The boom of a 75 kg balancer is welded at its outer end to an 80 mm hub, whose cross axis lies 1,190 mm from the pivot, and at its root to an 80 mm hub on the pivot through two side plates, 10 mm thick and 84 mm high, that reach 178 mm along it. At 82 mm a 25 mm cross pin holds a 30 mm ram that comes in from above and leans up to 43° each way along the boom, and a bundle of four 3.2 mm air tubes runs inside and must leave upward before the outer hub. If a load breaks away, the ram holds the boom down with up to 31 kN. An 8 mm bulkhead, welded inside the tube from 144 to 152 mm, keeps it square there. The outer end carries 1.0 kN downward, a push of up to 8 kN toward the pivot, the reaction to a parallel rod that keeps the forearm level, and, when the load hangs to one side, a twist of 900 N m; 60 booms are built a year.

The twist calls for a closed section. An 80 × 80 × 4 mm square tube in S355 takes 900 N m with 900,000/(2 × 76² × 4) = 19 MPa away from its slots. Beyond the side plates, bending gives 1.0 kN × 1,012 mm over 28,300 mm³, or 36 MPa. The push along the boom adds at most 8,000/1,190 = 7 MPa. Flat flanks also suit the welded plates.

The tube is sawn, then milled. Its outer end is coped to the 80 mm hub. The ram needs a slot in the top wall, 36 mm wide and open at the root. Leaning by 43°, the ram reaches about 140 mm from the pivot at the top face, so the slot ends at 142 mm, where the side plates still back the tube, and just short of the bulkhead. The plates alone can bear the ram's pin, at 31,000/(2 × 10 × 25) = 62 MPa.

The air tubes leave by a 14 × 50 mm slot, 95 mm before the outer hub's axis. Its edge has a 1 mm chamfer where they pass over it.

The model, in build123d:

```python
"""Boom tube."""

from collections import namedtuple
from build123d import *

BREAK = 0.5
LEAD = 1
Ring = namedtuple("Ring", "bore od width")
BOOM_BEARING = Ring(25, 62, 25.4)
BOOM_L = 1190
PIN_D = BOOM_BEARING.bore
BOOM_W, BOOM_WALL, BOOM_R = 80, 4, 6
BOOM_START, BOOM_COPE = 44, 18  # from the two hubs' axes to the tube's sawn ends
HUB_D = 80
LOCK_ARM, RAM_SLOT_W, RAM_SLOT_END = 82, 36, 142  # the ram's pin from the pivot, and its slot's width and end
PILOT_EXIT, PILOT_EXIT_W, PILOT_EXIT_L = 95, 14, 50  # the pilot tubes leave before the end hub


def break_outline(*faces, size=BREAK):
    chamfer([edge for face in faces for edge in face.outer_wire().edges()], size)


def box_section(width, wall, radius, x):
    with BuildSketch(Plane.YZ.offset(x)) as section:
        RectangleRounded(width, width, radius)
        RectangleRounded(width - 2 * wall, width - 2 * wall, radius - wall, mode=Mode.SUBTRACT)
    return section.sketch


with BuildPart() as tube:
    extrude(box_section(BOOM_W, BOOM_WALL, BOOM_R, -BOOM_START), BOOM_START + BOOM_COPE - BOOM_L)
    break_outline(tube.faces().sort_by(Axis.X)[0])
    with BuildSketch(Plane.XZ):
        with Locations((-BOOM_L, 0)):
            Circle(HUB_D / 2)
        with Locations((-LOCK_ARM, 0)):
            Circle(PIN_D / 2)
    extrude(amount=BOOM_W / 2, both=True, mode=Mode.SUBTRACT)
    with BuildSketch(Plane.XY.offset(BOOM_W / 2)):
        SlotOverall(2 * RAM_SLOT_END, RAM_SLOT_W)
        with Locations((PILOT_EXIT - BOOM_L, 0)):
            SlotOverall(PILOT_EXIT_L, PILOT_EXIT_W)
    extrude(amount=-BOOM_WALL, mode=Mode.SUBTRACT)
    chamfer(tube.faces().filter_by(Plane.XY).sort_by(Axis.Z)[-1].inner_wires()[0].edges(), LEAD)  # the pilot tubes pass over this edge
    chamfer(tube.faces().filter_by(Plane.XY).sort_by(Axis.Z)[-1].edges().filter_by_position(Axis.X, -RAM_SLOT_END - LEAD, -BOOM_START - LEAD), BREAK)

result = tube.part
```
